Six sensors look out through the front plate of a robot's gas module; design that plate. It closes a metal housing 170 × 71 mm whose sides are scooped in to ±69 mm over the middle 36 mm of height and slope out to full width 32 mm above and below the centre (radii of 8 mm in the scoops and 1.5 mm at the outer corners), with M2.5 threads at (±72, ±27.5) from the centre and a foam ring in a rebate round a 128 × 64 mm opening. Behind the plate sit four gas cells at x = ±16.25 and ±48.75, y = 15, a microphone with a 6 mm nose at (-48.75, -17.5) and a humidity probe with a 12 mm nose at (48.75, -17.5). Each has four M2.5 threads on a 20 mm square and a gasket of its own, open 14 mm in the middle. Gas must reach the cells; splashes must not get past the gaskets. 200 a year.

With six sensors hanging from it, the plate is really a flat carrier full of accurate holes. That suits a laser: outline and 34 holes in one cut from 3 mm 6061, then black paint.

The outline repeats the housing's scooped shape, so the edges run flush. The plate stays flat on both sides. It seats on the housing's metal, which fixes how far the foam is squeezed however hard the screws are turned.

Four 2.9 mm holes hold the plate and 24 more hold the sensors, so each sensor squeezes its own gasket and can be changed alone once the plate is off. These 24 screws lead from the wet side through the gaskets into threads that are open behind, so each gets sealant under its head, of a silicone-free kind, as silicone vapour can poison the gas cells. Gas enters through 7 mm ports, well inside the gasket's 14 mm opening. The microphone and probe holes are 0.2 mm over their noses, 6.2 and 12.2 mm, so the noses centre themselves before the screws go in. These two holes are plugged during painting: a coat 0.05 mm thick would take 0.1 mm off their diameter, and the laser's tolerance of 0.1 mm could take the rest of the play.

CAD program (CadQuery, mm):

```python
"""Sensor face."""

import cadquery as cq

MODULE_H = 72
CLEAR = {2.5: 2.9, 3: 3.4, 4: 4.5, 5: 5.5, 6: 6.6, 10: 10.5}  # clearance holes, ISO 273
MODULE_W = 170
NOSE_H = MODULE_H - 1
FACE_T = 3
WAIST_X, WAIST_H, SCOOP_H, SCOOP_R = 69, 36, 64, 8
FACE_SCREW_AT = [(x, y) for x in (-72, 72) for y in (-27.5, 27.5)]
CELL_PITCH, CELL_ROW, CELL_SQUARE, MIC_D = 32.5, 15, 20, 6
GAS_AT = [(k * CELL_PITCH, CELL_ROW) for k in (-1.5, -0.5, 0.5, 1.5)]
MIC_AT, PROBE_AT = (-1.5 * CELL_PITCH, CELL_ROW - CELL_PITCH), (1.5 * CELL_PITCH, CELL_ROW - CELL_PITCH)


def grid(length, width, about=(0, 0)):
    return [(about[0] + a * length / 2, about[1] + b * width / 2) for a in (-1, 1) for b in (-1, 1)]


def waisted(thickness):
    """Outline of the module's nose, scooped at both sides."""
    half = MODULE_W / 2
    scoop = [(half, -NOSE_H / 2), (half, -SCOOP_H / 2), (WAIST_X, -WAIST_H / 2), (WAIST_X, WAIST_H / 2), (half, SCOOP_H / 2), (half, NOSE_H / 2)]
    return (
        cq.Workplane("XY")
        .polyline(scoop + [(-x, -y) for x, y in scoop])
        .close()
        .extrude(thickness)
        .edges("|Z")
        .filter(lambda e: abs(abs(e.Center().x) - WAIST_X) < 0.1)
        .fillet(SCOOP_R)
        .edges("|Z")
        .filter(lambda e: abs(abs(e.Center().y) - NOSE_H / 2) < 0.1)
        .fillet(1.5)
    )


CELLS_AT = [*GAS_AT, MIC_AT, PROBE_AT]
CELL_SCREW_AT = [p for cell in CELLS_AT for p in grid(CELL_SQUARE, CELL_SQUARE, cell)]

face = (
    waisted(FACE_T)
    .faces(">Z")
    .workplane(origin=(0, 0, FACE_T))
    .pushPoints(FACE_SCREW_AT + CELL_SCREW_AT)
    .hole(CLEAR[2.5])
    .pushPoints(GAS_AT)
    .hole(7)
    .pushPoints([MIC_AT])
    .hole(MIC_D + 0.2)
    .pushPoints([PROBE_AT])
    .hole(12.2)
)

result = face
```
